A drone's thin plastic canopy needs something on its left flank by which it can be drawn down on the frame. That is this part; 60 a year.

Take the top of the frame's deck as z = 0, with x outward from the aircraft's middle and y along it. The canopy's inner face stands at x = 179.3 at the deck and leans inward 4° as it rises. It is straight from y = -120 to 150, and its wall is 1.6 mm, so no screw may show through it.

Two M4 screws come up through the deck at x = 152, y = ±98, and reach 11 mm above it. Beside them, at x = 162, sit screw heads 7.6 mm across and 2.2 mm high.

Wind and handling lift the canopy by up to 50 N on this side. The canopy comes off for service, so the threads must last.

The canopy can't take a screw, so the load has to spread over its wall. I make a strip 220 mm long and 22 mm high that is glued to the flank. That gives about 4,800 mm² of glue, and 50 N shears it by only 0.01 MPa on average. The lift also acts 27.3 mm outside the screws, a moment of 1,365 N mm. If the glue behind the two feet took all of it alone, over 28 x 22 mm, its edge would be pulled by 0.6 MPa, which a structural glue still bears.

The strip's outer face follows the 4° lean with 0.1 mm for glue, so it tapers from about 3.7 mm at the deck to 2.2 mm at the top.

Two feet, 14 mm wide and 10 mm high, reach inward over the screws. Each has a 5.6 mm seat, 6 mm deep, for a heat-set M4 insert, because threads cut in plastic would wear with each removal. Common M4 inserts need that width, and a 5 mm seat would be 0.6 mm too narrow. It leaves 4.2 mm of plastic at the foot's sides and end. A recess 9 mm across and 3 mm deep clears the neighbouring screw head.

Sintered PA12 gives the leaning face and both feet in one piece without tooling.

The model, in build123d:

```python
"""Left rail. The deck's top, z = 0 in the brief, lies at z = 457 here; x and y are the same."""

import functools
import math
from build123d import *

sin, cos, tan = (lambda a, f=f: f(math.radians(a)) for f in (math.sin, math.cos, math.tan))
LOW = Align.MIN
MID = Align.CENTER
UP = (MID, MID, LOW)
SIDES = (1, -1)
CLEAR = {3: 3.4, 4: 4.5, 5: 5.5, 6: 6.6}
ARM_Z = 430
HULL = [(-410, 130, 524, 536, 10, 0.5), (-350, 149, 528, 552, 14, 2), (-285, 164, 526, 567, 20, 4), (-205, 175, 523, 582, 26, 6),
        (-120, 181, 523, 594, 30, 7), (-30, 181, 528, 605, 30, 8), (60, 181, 537, 614, 26, 8), (150, 181, 547, 617, 16, 7),
        (235, 177, 551, 613, 9, 6), (315, 170, 553, 601, 8, 5), (402, 158, 553, 582, 8, 3)]
RIM_Z = 456
NOSE_Y = -397
TAIL_Y = 395
TAIL_DRAFT = 3
TAIL_EDGE_R = 4
FLANK_DRAFT, ROOF_HALF, ROOF_EDGE_R, CROWN = 4, 108, 16, 4
NOSE_LEAN, NOSE_R, NOSE_HALF, NOSE_EDGE_R = 10, 600, 116, 6
SKIN = 1.6
BOND = 0.1
LINING = SKIN + BOND
DECK_T = 2
DECK_GAP = 50
DECK_HIGH = ARM_Z + DECK_GAP / 2
DECK_TOP = DECK_HIGH + DECK_T
BULKHEAD_Y = 98
BULKHEAD_SCREWS = (113, 162)
RAIL_SCREW_X = 152
NOSE = Plane((0, NOSE_Y, RIM_Z), (1, 0, 0), (0, sin(NOSE_LEAN), cos(NOSE_LEAN)))
TAIL_FACES = [Plane((0, TAIL_Y, RIM_Z), (-1, 0, 0), (0, cos(TAIL_DRAFT), s * sin(TAIL_DRAFT))) for s in SIDES]


def slab(x, y, z):
    """A box between the given limits."""
    with BuildPart() as p:
        with Locations((min(x), min(y), min(z))):
            Box(abs(x[1] - x[0]), abs(y[1] - y[0]), abs(z[1] - z[0]), align=LOW)
    return p.part


def both(points):
    """A half outline with its mirror image across x = 0."""
    return [*points, *[(-x, y) for x, y in points[::-1]]]


def hull_section(y, half, crease_z, roof_z, radius, bulge, inset):
    foot = (half + 40 * tan(FLANK_DRAFT), RIM_Z - 40)
    crease, edge = (half - (crease_z - RIM_Z) * tan(FLANK_DRAFT), crease_z), (ROOF_HALF, roof_z)
    with BuildSketch(Plane.XZ.offset(-y)) as s:
        with BuildLine():
            Polyline((0, foot[1]), foot, crease)
            SagittaArc(crease, edge, -bulge)
            mirror(about=Plane.YZ)
            SagittaArc(edge, (-ROOF_HALF, roof_z), -CROWN)
        make_face()
        fillet([v for v in s.vertices() if abs(v.Y - crease_z) < 0.01], radius)
        fillet([v for v in s.vertices() if abs(v.Y - roof_z) < 0.01 and abs(abs(v.X) - ROOF_HALF) < 0.01], ROOF_EDGE_R)
        if inset:
            offset(amount=-inset, kind=Kind.INTERSECTION)
    return s.sketch


def nose_plan(inset):
    corner = NOSE_R - math.sqrt(NOSE_R ** 2 - NOSE_HALF ** 2)
    with BuildSketch(NOSE.offset(-80)) as s:
        with BuildLine():
            RadiusArc((-NOSE_HALF, corner), (NOSE_HALF, corner), -NOSE_R)
            Polyline(*both([(NOSE_HALF, corner), (NOSE_HALF + 100, corner + 75), (NOSE_HALF + 100, 900)]))
        make_face()
        fillet(s.vertices().group_by(Axis.Y)[0], 20)
        if inset:
            offset(amount=-inset, kind=Kind.INTERSECTION)
    return s.sketch


@functools.cache
def hull(inset=0, below=0):
    """The upper body, inset from its outside and carried on below its rim."""
    sections, plan = [hull_section(*row, inset) for row in HULL], nose_plan(inset)
    with BuildPart() as p:
        extrude(plan, 500, NOSE.z_dir)
        split(bisect_by=Plane.XY.offset(RIM_Z - below))
        split(bisect_by=TAIL_FACES[0].offset(-inset), keep=Keep.BOTTOM)
        loft(sections, mode=Mode.INTERSECT)
        nose = [f for f in p.faces() if f.bounding_box().max.Y < -330]
        fillet([e for f in nose for e in f.edges().filter_by(GeomType.BSPLINE)], NOSE_EDGE_R - inset)
        fillet([e for e in p.faces().sort_by(Axis.Y)[-1].edges() if e.center().Z > RIM_Z + 1], TAIL_EDGE_R - inset)
    return p.part


side = 1

with BuildPart() as p:
    add(slab((175.5, 185), (-110, 110), (DECK_TOP, DECK_TOP + 22)))
    for s in SIDES:
        add(slab((RAIL_SCREW_X - 7, 177), (s * BULKHEAD_Y - 7, s * BULKHEAD_Y + 7), (DECK_TOP, DECK_TOP + 10)))
    add(hull(LINING), mode=Mode.INTERSECT)
    with Locations(*[(RAIL_SCREW_X, s * BULKHEAD_Y, DECK_TOP + 10) for s in SIDES]):
        CounterBoreHole(CLEAR[4] / 2, 2.8, 6)  # seat for a heat-set M4 insert
    with Locations(*[(BULKHEAD_SCREWS[1], s * BULKHEAD_Y, DECK_TOP) for s in SIDES]):
        Cylinder(4.5, 3, align=UP, mode=Mode.SUBTRACT)  # over a deck screw's head
    if side < 0:
        mirror(about=Plane.YZ, mode=Mode.REPLACE)

result = p.part
```
